- Upright shaft of a cup anemometer: cups on top, a light-barrier shutter below.
- Datum: the housing's mounting face, z up.
- Two bearings 5 x 16 x 5 at z = 75 to 80 and 85 to 90. Their inner rings are to sit without play, and the lower one needs a stop beneath it.
- A 2 mm spacer ring lies on the upper bearing.
- The cups' hub starts at z = 92. Its 5.02 mm bore is 16 mm deep, and an M4 set screw presses on the shaft at z = 97. The hub comes off for service.
- The shutter's hub has a 5.1 mm bore and sits from z = 14 to 22. The room below z = 14 belongs to the sensor.
- Load: 20 N sideways at z = 103 if someone catches a cup.
- Outdoors all year. Ten needed a year.

Free running and a hub that still comes off after years outdoors decide this shaft. It is plain round bar, a little over 5 mm before grinding, in 420 stainless, which can be hardened, so the set screw raises less of a burr. After hardening it is ground to 5.006 mm: a light press in the bearings, and still a sliding fit in the hub's 5.02 mm bore.

It runs from z = 14 to 106, 92 mm in all. That fills the shutter's hub and puts 14 mm into the cups' hub, 2 mm short of its end.

The stop under the lower bearing is a clip in a groove 0.8 mm wide and 4 mm in diameter, just below z = 75. A turned collar would need thicker bar. The groove lies below both bearings, where a push on the cups doesn't bend the shaft. At the middle of the upper bearing, z = 87.5, that push gives 20 x 15.5 = 310 N·mm, or 25 MPa. Both ends have 0.4 mm chamfers to start the bearings.

CAD program (FreeCAD, mm):

```python
"""Wind shaft."""

import FreeCAD as App
import Part
from FreeCAD import Vector

CLIP_GROOVE_W = 0.8
RACE_W = 5
RING_PRESS = 0.006
WIND_H = 90
WIND_SHAFT_D = 5
WIND_SHAFT_Z = (14, 106)
CLIP_GROOVE_D = 4
WIND_SEAT_Z = WIND_H - 3 * RACE_W


def half_section(*points):
    """The (radius, z) outline of a round piece."""
    corners = [Vector(radius, 0, z) for radius, z in points]
    return Part.Face(Part.makePolygon(corners + corners[:1]))


r, (low, high), groove = (WIND_SHAFT_D + RING_PRESS) / 2, WIND_SHAFT_Z, WIND_SEAT_Z - CLIP_GROOVE_W
shaft = half_section(
    (0, low), (r - 0.4, low), (r, low + 0.4), (r, groove), (CLIP_GROOVE_D / 2, groove), (CLIP_GROOVE_D / 2, WIND_SEAT_Z), (r, WIND_SEAT_Z),
    (r, high - 0.4), (r - 0.4, high), (0, high)).revolve(Vector(0, 0, 0), Vector(0, 0, 1), 360)

result = shaft
Part.show(result)
```
